- Holds the two bearings of a driven wheel's axle on a field robot, so that the gearbox carries no wheel load.
- Datum: the leg's middle plane, z = 0, with z outward along the axle.
- Leg: a flat face at z = 25, 98 mm across, with a 66 mm bore 3.2 mm deep and four M6 threads on an 82 mm circle.
- Bearings 6205 (25 × 52 × 15) at z = 26 to 41 and 71 to 86.
- Shaft seal 40 × 52 × 7 at z = 87 to 94.
- The wheel hub's flange turns from z = 96 outward.
- Wheel load acts at z = 90: 650 N standing, 1950 N over a bump.
- Mud, water and hosing.
- 24 a year.

Everything here is round and on one axis, so the housing is turned from 6061-T6 in two chuckings, and only the four screw holes are drilled in a jig.

A 65.96 mm pilot, 3 mm long, centres it in the leg. Both bearing seats are 51.98 mm, a light press fit. Between them the bore drops to 46 mm, and these shoulders locate the outer rings from either end. The outer seat runs on to z = 95, so the seal sits in the same bore and needs no step of its own. That end clears the turning hub by 1 mm.

The flange is screwed to the leg on silicone flange sealant, because with metal on bare metal hosed water would creep past the pilot to the gearbox and the inner bearing. An unbroken bead goes on the 4 mm wide ring between the leg's bore and the screw holes, and the screws are tightened while it is wet. The sealant is a neutral-curing one, since the acid from the common kind rusts bearings. It cures before the first hosing, and each time the housing comes off, both faces are cleaned and get a new bead.

The barrel is 64 mm outside, 6 mm thick at the bearings. A bump bends it at the flange with 1950 N × 55 mm = 107 N m, which is only about 7 MPa; the wall is there to keep the seats round. The flange is 98 mm across and 10 mm thick, with room for the M6 heads beside the barrel.

The part in build123d (millimetres):

```python
"""Hub housing."""

import math
from collections import namedtuple
from build123d import *

LEG = 50
FOOT_D = 98
HOUSING_D, HOUSING_PILOT, HOUSING_PILOT_H, HOUSING_FLANGE, HOUSING_END, HOUSING_PCD = 64, 66, 3, 10, 95, 82
AXLE_BEARING = (25, 52, 15)  # 6205
AXLE_BEARINGS_Z = (26, 71)
CLEAR = {3: 3.4, 4: 4.5, 5: 5.5, 6: 6.6, 8: 9, 10: 11}
LEAD = 0.5  # lead-in chamfer
SEAT_PRESS = 0.02  # of an outer ring in its seat, N7
Z = Vector(0, 0, 1)


def sin(angle):
    return math.sin(math.radians(angle))


def cos(angle):
    return math.cos(math.radians(angle))


def tan(angle):
    return math.tan(math.radians(angle))


def polar(radius, count, start=0):
    return [(radius * cos(start + 360 * k / count), radius * sin(start + 360 * k / count)) for k in range(count)]


def facing(point, way, across=None):
    """A place at the point whose z points that way."""
    return Location(Plane(origin=point, x_dir=across, z_dir=way))


Bore = namedtuple("Bore", "at way d depth tap tap_depth pitch blind ream sink", defaults=(0, 0, 0, False, False, 0))


def drilled(d, at, way, depth, **more):
    """A hole that starts at a face and runs that way."""
    return Bore(Vector(at), Vector(way), d, depth, **more)


def drill(holes):
    """Cuts the holes into the part in hand; threads are plain, at their major diameter."""
    for h in holes:
        wide, deep = (h.tap, h.tap_depth) if h.tap else (h.d, h.depth)
        half = [(0, -1), (h.sink / 2, -1), (h.sink / 2, 0), (wide / 2, (h.sink - wide) / 2)] if h.sink else [(0, -1), (wide / 2, -1)]
        if h.blind:
            half += [(wide / 2, deep)] + [(h.d / 2, deep), (h.d / 2, h.depth)] * bool(h.tap) + [(0, h.depth + 0.3 * h.d)]
        else:
            half += [(wide / 2, deep + 1), (0, deep + 1)]
        add(facing(h.at, h.way) * spun(half), mode=Mode.SUBTRACT)


def outline(points, plane=Plane.XY):
    """A face through corners (x, y) or (x, y, radius)."""
    at, edges, ends = [Vector(*p[:2]) for p in points], [], []
    for k, p in enumerate(points):
        back, on = (at[k - 1] - at[k]).normalized(), (at[(k + 1) % len(at)] - at[k]).normalized()
        radius, half = p[2] if len(p) > 2 else 0, back.get_angle(on) / 2
        ends.append((at[k] + back * radius / tan(half), at[k] + on * radius / tan(half)))
        if radius:
            edges.append(Edge.make_three_point_arc(ends[k][0], at[k] + (back + on).normalized() * (radius / sin(half) - radius), ends[k][1]))
    edges += [Edge.make_line(ends[k - 1][1], ends[k][0]) for k in range(len(at)) if (ends[k - 1][1] - ends[k][0]).length > 1e-6]
    face = Face(Wire(edges))
    return plane * (face if face.normal_at().Z > 0 else -face)


def spun(half):
    """A solid of revolution about z from its half section (radius, z)."""
    return Solid.revolve(outline(half, Plane.XZ), 360, Axis.Z)


def stepped(steps, inside=False, lead=LEAD):
    """The line (radius, z) along turned steps (diameter, from, to), with a chamfer on every edge that stands out."""
    line, way = [], -1 if inside else 1
    for k, (d, z0, z1) in enumerate(steps):
        proud = [not 0 <= j < len(steps) or (d - steps[j][0]) * way > 2 * lead for j in (k - 1, k + 1)]
        line += [(d / 2 - way * lead, z0), (d / 2, z0 + lead)] if proud[0] else [(d / 2, z0)]
        line += [(d / 2, z1 - lead), (d / 2 - way * lead, z1)] if proud[1] else [(d / 2, z1)]
    return line


def turned(outside, inside=None, lead=LEAD):
    """The half section of a turned piece."""
    bore = stepped(inside, True, lead) if inside else [(0, outside[0][1]), (0, outside[-1][2])]
    return outline(stepped(outside, lead=lead) + bore[::-1], Plane.XZ)


def fits(bearing):
    """Shaft, seat and width for a bearing."""
    return bearing[0], bearing[1] - SEAT_PRESS, bearing[2]


AXLE_D, AXLE_SEAT, AXLE_BEARING_W = fits(AXLE_BEARING)
HOUSING_START, HOUSING_SEAT_Z = LEG / 2 - HOUSING_PILOT_H, LEG / 2 + HOUSING_FLANGE
AXLE_GAP = (AXLE_BEARINGS_Z[0] + AXLE_BEARING_W, AXLE_BEARINGS_Z[1])
HOUSING_OUTSIDE = [(HOUSING_PILOT - 0.04, HOUSING_START, LEG / 2), (FOOT_D, LEG / 2, HOUSING_SEAT_Z), (HOUSING_D, HOUSING_SEAT_Z, HOUSING_END)]
HOUSING_INSIDE = [(AXLE_SEAT, HOUSING_START, AXLE_GAP[0]), (AXLE_SEAT - 6, *AXLE_GAP), (AXLE_SEAT, AXLE_GAP[1], HOUSING_END)]
HOUSING_HOLES = [drilled(CLEAR[6], (*p, HOUSING_SEAT_Z), -Z, HOUSING_FLANGE) for p in polar(HOUSING_PCD / 2, 4, 45)]  # inside them, a bead of silicone seals the flange to the leg

with BuildPart() as housing:
    revolve(turned(HOUSING_OUTSIDE, HOUSING_INSIDE), Axis.Z)
    drill(HOUSING_HOLES)

result = housing.part
```
